A small motor with a worm on its shaft pushes and pulls along that shaft. This part ties the motor to a plastic gearbox that closes round it in two halves, split on the plane of the shaft.

- Motor face: a 6.4 mm boss, 1.5 mm high, with two M3 holes 17 mm apart in the split plane, 3.5 mm deep.
- Screws: M3 × 4 with 5.7 mm heads.
- Each half has a slot that holds the part from 4 mm to 6.5 mm off the split plane, and runs 13 mm to either side of the shaft. On the motor's side, the bay for the 24.4 mm motor cuts the slots' cheeks away within 12.55 mm of the shaft's axis. The slots will be moulded to grip the thickness chosen, up to 1.5 mm.
- Thrust: 25 N either way at stall, with 0.02 N m of twist.
- No play: it would be heard at each reversal.
- 200,000 a year.

Flat steel does this job, so one stroke of a compound die pierces and blanks it from galvanised strip, with no bends. The zinc spares a plating step.

The plate is 12.9 mm wide and 25.6 mm long, just inside the slots, with 1 mm corner radii. At 1.21 mm thick it spans 8 mm between the slots. The thrust bends it by 25 × 8 / 4 = 50 N mm, and its weakest line, through all three holes, is 12.7 mm of metal: 50 / (12.7 × 1.21² / 6) = 16 MPa.

That is for thrust away from the motor. Thrust towards it is borne only by the plate's four corners, which reach 14 mm from the shaft's axis, 1.4 mm past the motor's bay. Each screw then pulls with 12.5 N, at most 12.8 - 8.5 = 4.3 mm from where the corners bear. That puts 54 N mm on the 12.9 - 6.5 = 6.4 mm of metal beside the middle hole: 54 / (6.4 × 1.21² / 6) = 35 MPa. Steel bears both with ease.

The thickness also suits the screws. They reach 4 - 1.21 = 2.8 mm into holes 3.5 mm deep, so they clamp before they bottom.

A 6.5 mm hole centres the plate on the motor's boss, and the 3.2 mm screw holes leave it free to do so.

The model, in FreeCAD:

```python
"""Motor plate."""

import FreeCAD as App
import Part
from FreeCAD import Vector

MOTOR_BOSS_D = 6.4
MOTOR_HOLES = 17
PLATE_L, PLATE_W, PLATE_T = 25.6, 12.9, 1.21
PLATE_CORNER_R = 1
PLATE_BORE, PLATE_HOLE_D = MOTOR_BOSS_D + 0.1, 3.2

plate = Part.makeBox(PLATE_W, PLATE_L, PLATE_T, Vector(-PLATE_W / 2, -PLATE_L / 2, 0))
corners = [e for e in plate.Edges if e.BoundBox.ZLength > PLATE_T / 2]
plate = plate.makeFillet(PLATE_CORNER_R, corners)

holes = [Part.makeCylinder(PLATE_BORE / 2, PLATE_T + 2, Vector(0, 0, -1))]
for y in (-MOTOR_HOLES / 2, MOTOR_HOLES / 2):
    holes.append(Part.makeCylinder(PLATE_HOLE_D / 2, PLATE_T + 2, Vector(0, y, -1)))
plate = plate.cut(holes)

result = plate
Part.show(result)
```
